- Carries the drive wheel of a barn robot on its axle.
- All distances run outward from the axle's shoulder.
- Axle: 50 mm, from 0 to 66 mm, with two opposite keys 14 × 9 × 63 centred at 33 mm. An M16 thread in its end takes the wheel cover's bolt.
- Fixed bearing housing: 110 mm across, ends at −4 mm, with a shaft seal in its face. Screw heads on a 140 mm circle reach −28 mm.
- Wheel rim: 6 mm disc, its inner face at 52 mm, bore 90.3 mm, six M12 bolts on a 150 mm circle. The cover lies at 68 mm.
- Torque 600 N m at peak; wheel load 6.3 kN.
- The worm drive can't be turned from the wheel. For towing, the wheel must run free once its six bolts are out.
- Straw and twine wind round everything that turns.
- 100 a year.

C45 bar, turned in two chuckings, covers every round face at this quantity. The keyways are broached and the finished hub is zinc plated.

Torque goes through two keys: 600 / 0.025 = 24 kN on 2 × 49 × 3.5 mm gives 70 MPa, which C45 bears. A single key would see twice that.

The flange is 176 mm across and 16 mm thick, so the M12 threads have more than their diameter of grip. Beyond it a 90 mm pilot, 16 mm long, centres the rim. The rim's disc fills only 6 mm of that length. With the bolts out, the rim turns on the pilot and the cover, put back on, keeps it from coming off, so the robot can be towed.

Inward, the hub ends in a cup of 112 mm bore that overlaps the housing by 14 mm with a 1 mm gap. It keeps straw off the seal. Its edge stays 10 mm clear of the screw heads.

The part in CadQuery (millimetres):

```python
"""Wheel hub. Its cup runs round the housing's nose, and keeps straw off the seal. With the six wheel bolts out, the rim turns on the
hub's pilot behind the cover, and the robot can be towed. z runs outward, and the axle's shoulder lies at z = 54."""

import cadquery as cq

HOUSING_D = 110
HOUSING_END = 50
AXLE_D = 50
HUB_SEAT = 54
HUB_FACE = 106
HUB_END = 122
WHEEL_PCD = 150
KEYWAYS = {35: (10, 8, 5), 40: (12, 8, 5), 45: (14, 9, 5.5), 50: (14, 9, 5.5)}  # DIN 6885: width, height, depth in the shaft


def keyway_top(d):
    return d / 2 + KEYWAYS[d][1] - KEYWAYS[d][2] + 0.3


def twin_keyway(d, z0, z1):
    """DIN 6885 keyway on the +y side of a bore along Z, and its twin opposite."""
    return cq.Workplane("XY").workplane(offset=z0).rect(KEYWAYS[d][0], 2 * keyway_top(d)).extrude(z1 - z0)


HUB_LIP, HUB_FLANGE = HOUSING_END - 14, 16

bore, cup, lip, flange = AXLE_D / 2, HOUSING_D / 2 + 1, HUB_LIP, HUB_FACE - HUB_FLANGE
hub = (
    cq.Workplane("XZ")
    .polyline([(cup + 0.5, lip), (61, lip), (62, lip + 1), (62, flange), (87, flange), (88, flange + 1), (88, HUB_FACE - 1), (87, HUB_FACE), (45, HUB_FACE),
               (45, HUB_END - 1), (44, HUB_END), (bore + 1, HUB_END), (bore, HUB_END - 1), (bore, HUB_SEAT + 1), (bore + 1, HUB_SEAT), (cup, HUB_SEAT),
               (cup, lip + 0.5)])
    .close()
    .revolve(360, (0, 0), (0, 1))
)
hub = hub.cut(twin_keyway(AXLE_D, 0, HUB_END))
bolt_holes = (
    cq.Workplane("XY")
    .workplane(offset=HUB_FACE)
    .polarArray(WHEEL_PCD / 2, 0, 360, 6)
    .circle(12 / 2)
    .extrude(HUB_FLANGE, both=True)
)
hub = hub.cut(bolt_holes)

result = hub
```
